An orange cover closes the opening in the black back of a toy insect, directly above its fan motor. Millimetres: x from the middle, y rearward, z from the ground.

- Seat: the crowned back. Its ridge is at z 37.4, 39.0, 39.1, 38.0 and 35.6 at y −5, 10, 25, 40 and 60. It falls to z 24.8 at x ±30.5, 32, 31.5, 30.3 and 28, with the ridge rounded over a fifth of that half width.
- Visible outline, left half: (0,12.6), (5.5,3), (10.3,3.6), (10.1,25), (8,47), (3.6,53), (0,53), with blended corners. The opening runs 1 mm inside it.
- Fan motor: 8.5 dia, axis at y 27.5, top at z 31.1. Its two 1.2 mm leads leave upward at x ±2. In a fall the motor must not climb out of its seat.
- The back is handled and knocked; 200,000 a year.

The panel follows the crown of the back, so it is a curved ABS plate, injection moulded, 1 mm thick, with 0.03 mm below it for cement.

Six lugs, 0.9 by 4 mm, reach 1 mm down into the opening and place the panel while the cement sets. Four of them stand along the sides, 0.1 to 0.2 mm inside the opening's edge at their nearest corners. Alone, these four would let the panel slide about 1.3 mm rearward, and about 2.4 mm forward until its front notch meets a raised stud on the back, both more than the 1 mm by which it overlaps the opening. So the other two stand on the middle line, from y 13 to 17 and from y 47.8 to 51.8, each about 0.2 mm from an end of the opening.

The panel sits right over the motor, so it can also keep the motor down, and no separate clamp is needed. A pin 1.4 mm across at its tip hangs from the underside and ends at z 31.4, 0.3 mm above the can. It stands on the middle line, 1 mm ahead of the motor's axis, and passes between the two leads.

Four chevron ribs rise 0.5 mm above the plate, with scales and patches at 0.3 mm. All of them stand upright, in the direction in which the mould opens.

The part in CadQuery (millimetres):

```python
"""Back panel."""

from math import hypot, radians, tan
import cadquery as cq

GLUE = 0.03
WHEEL_Y = 7.5
FAN_Y = WHEEL_Y + 20
RIM_Z = 23
ROOF = [(-32, 21, 30), (-20, 26.5, 32.3), (-5, 30.5, 35.6), (10, 32, 37.2), (25, 31.5, 37.3), (40, 30.3, 36.2), (60, 28, 33.8),
        (80, 24.3, 31), (95, 17.5, 28.5), (112, 9, 26), (136, 4.5, 24)]  # y, half width at the rim, height of the ridge
ROOF_ROUND = 0.2  # rounding of the ridge, as a share of the half width
SPINE_STEP = 1.8
PANEL = [(0, 12.6, 2.5), (5.5, 3, 2), (10.3, 3.6, 3), (10.1, 25, 8), (8, 47, 4), (3.6, 53, 2)]
PANEL_T = 1
PANEL_RIB = [(0, 0.4, 1.2), (1.8, -1.2, 0.9), (2.6, -4.2, 0.3), (3.3, -3.4, 0.3), (2.4, 0.4, 1.2), (0, 2.4, 1.5)]
PANEL_SCALE = [(3.7, -3.9, 0.3), (5.5, -6.6, 0.3), (5.5, -4.4, 0.7), (3.7, -2, 0.3)]
PANEL_RIB_YS = (15, 20.8, 26.6, 32.4)
PANEL_PATCH = [(6.5, 35.5, 0.4), (6.2, 43.5, 0.8), (2.6, 49, 0.4), (2.4, 41.3, 0.8)]
PANEL_LUGS = [(8.5, 18), (-8.5, 18), (6.75, 39), (-6.75, 39), (0, 13), (0, 47.8)]  # x, front end; the last two stand at the ends of the opening
KEEPER_D, KEEPER_GAP, KEEPER_OFF = 1.4, 0.3, (2.6, -1)  # the pin that keeps the fan motor in its seat: diameter at the tip, gap above the motor, offset from the motor's axis, of which only the second value, along y, is used here
FAN_MOTOR = (8.5, 20, 1, 5, 3)
FRAME_Z = 10.5
FRAME_WALL = 0.6
EAR_Z = FRAME_Z + FRAME_WALL  # the fan motor stands at this height, on the frame that holds it


def slope(angle):
    return tan(radians(angle))


def whole(half):
    """The symmetric outline of a left half."""
    return [*half, *[(-p[0], *p[1:]) for p in reversed(half) if p[0]]]


def sides(outline):
    """An outline on the left and its mirror image."""
    return [outline, [(-p[0], *p[1:]) for p in reversed(outline)]]


def prisms(outlines):
    """Upright prisms on outlines whose corners are each blended over their size."""
    sketch = cq.Workplane("XY")
    for outline in outlines:
        corners = [cq.Vector(x, y, 0) for x, y, _ in outline]
        sizes = [p[2] for p in outline]
        ends = []
        for before, here, after, size in zip([corners[-1], *corners], corners, [*corners[1:], corners[0]], sizes):
            ends.append([here + (to - here).normalized() * min(size, 0.47 * (to - here).Length) for to in (before, after)])
        for (enter, leave), here, (following, _) in zip(ends, corners, [*ends[1:], ends[0]]):
            sketch = sketch.bezier([enter, here, leave]).lineTo(following.x, following.y)
        sketch = sketch.close()
    return sketch.extrude(45)


def post(x, y, z0, z1, d, draft=1.0):
    """A round post or core pin, d across at z1, that widens toward z0."""
    grown = d / 2 + abs(z1 - z0) * slope(draft)
    return cq.Workplane(obj=cq.Solid.makeCone(grown, d / 2, abs(z1 - z0), cq.Vector(x, y, z0), cq.Vector(0, 0, z1 - z0)))


def between(rows, at):
    """The row at a place, on the straight line through the two nearest rows."""
    a, b = next(((a, b) for a, b in zip(rows, rows[1:]) if at <= b[0]), rows[-2:])
    return [p + (q - p) * (at - a[0]) / (b[0] - a[0]) for p, q in zip(a, b)]


def roof_z(x, y):
    _, half, ridge = between(ROOF, y)
    fall = (hypot(x / half, ROOF_ROUND) - ROOF_ROUND) / (hypot(1, ROOF_ROUND) - ROOF_ROUND)
    return ridge - (ridge - RIM_Z) * fall


def roof_body():
    wires = []
    for y in (*range(-32, 133, 12), 136):
        crown = [cq.Vector(x, y, roof_z(x, y)) for x in (-35, -26, -18, -11, -6, -2.5, 0, 2.5, 6, 11, 18, 26, 35)]
        feet = [cq.Vector(p.x, p.y, -10) for p in (crown[-1], crown[0])]
        curve = cq.Edge.makeSpline(crown, parameters=[p.x for p in crown])
        corners = [crown[-1], *feet, crown[0]]
        wires.append(cq.Wire.assembleEdges([curve, *[cq.Edge.makeLine(a, b) for a, b in zip(corners, corners[1:])]]))
    return cq.Workplane(obj=cq.Solid.makeLoft(wires))


ROOF_BODY = roof_body()


def roof(step):
    """All below the roof, raised by a step."""
    return ROOF_BODY.translate((0, 0, step))


def relief(blanks, step, foot):
    """Small upright ornaments between two steps of the roof."""
    return blanks.intersect(roof(step)).cut(roof(foot))


def make_back_panel():
    seat = SPINE_STEP + GLUE
    ribs, scales = ([[(x * (1 + 0.09 * k), y + at, size) for x, y, size in outline] for k, at in enumerate(PANEL_RIB_YS)] for outline in (PANEL_RIB, PANEL_SCALE))
    lugs = cq.Workplane("XY").pushPoints([(x, y + 2) for x, y in PANEL_LUGS]).rect(0.9, 4).extrude(45)
    keeper = post(0, FAN_Y + KEEPER_OFF[1], 45, EAR_Z + FAN_MOTOR[1] + KEEPER_GAP, KEEPER_D, 0.6)
    return (
        relief(prisms([whole(PANEL)]), seat + PANEL_T, seat)
        .union(relief(prisms([whole(half) for half in ribs]), seat + PANEL_T + 0.5, seat + 0.4))
        .union(relief(prisms([outline for half in (*scales, PANEL_PATCH) for outline in sides(half)]), seat + PANEL_T + 0.3, seat + 0.4))
        .union(relief(lugs, seat + 0.4, seat - 1))  # locate it in the opening, sideways and lengthwise
        .union(keeper.intersect(roof(seat + 0.4)))  # keeps the fan motor down
    )


result = make_back_panel()
```
